An inverter's rectifier, two transistor modules and two capacitors share a DC link of 325 V peak and up to 50 A at 30 to 80 kHz. Design the conductor that joins their terminals of one polarity; each machine needs one for plus and one for minus, 2,000 a year in all.

The terminals are M5 with faces 13 mm across. They stand in two lines, 11.5 mm either side of a middle line, minus on one and plus on the other. Along that line the rows lie at 0, 44, 92, 165 and 231 mm. The two conductors lie flat on each other with a 0.5 mm insulating film between, to keep the loop's inductance low. Round spacers, 13 mm across, bridge the difference in height. Keep 3 mm from anything of the other polarity, and stay within 22 mm of the middle line, where gate terminals begin.

If one shape can serve both polarities, the shop cuts and stocks a single part. The terminals are symmetrical about the middle line, so a bar with holes on one line and notches on the other becomes its own counterpart when turned over.

The bar is 38 x 249 x 1.5 mm copper and runs 9 mm past the end rows. Five 5.5 mm holes take the screws of its own polarity. Opposite each is a notch 19 mm wide and 17 mm deep, open at the edge, which leaves 3 mm round a 13 mm terminal or spacer. At the two end rows the notch also opens through the end of the bar.

At 80 kHz current keeps to the facing 0.23 mm. Even if only 15.5 mm wide throughout, as beside a hole, the bar would lose 1.2 mΩ x (50 A)² = 3 W. Width keeps the inductance low. The bar is laser-cut and tinned, so the bolted contacts don't oxidise.

The model, in CadQuery:

```python
"""Bus bar. The middle line is x = 0; the first row of terminals lies at y = 112, not at 0."""

import cadquery as cq

CLEAR = {3: 3.4, 4: 4.5, 5: 5.5, 6: 6.6, 8: 9}
POLE_PITCH = 23
POLE_D = 13
IGBT_Y = (112, 156)
RECTIFIER_Y = 204
LINK_CAP_Y = (277, 343)
BUS_W = 38
BUS_T = 1.5
BUS_END = 9
BUS_GAP = 3
BUS_Y = (*IGBT_Y, RECTIFIER_Y, *LINK_CAP_Y)

BUS_L, BUS_AT = BUS_Y[-1] - BUS_Y[0] + 2 * BUS_END, (0, (BUS_Y[0] + BUS_Y[-1]) / 2, 0)
MINUS_POLES, PLUS_POLES = ([(way * POLE_PITCH / 2, y) for y in BUS_Y] for way in (-1, 1))

bar = (
    cq.Workplane("XY", origin=BUS_AT)
    .box(BUS_W, BUS_L, BUS_T, centered=(True, True, False))
    .faces(">Z")
    .workplane(origin=(0, 0, 0))
    .pushPoints(PLUS_POLES)
    .rect(POLE_D + 2 * BUS_GAP, POLE_D + 2 * BUS_GAP)
    .cutThruAll()
    .faces(">Z")
    .workplane(origin=(0, 0, 0))
    .pushPoints(MINUS_POLES)
    .hole(CLEAR[5])
)

result = bar
```
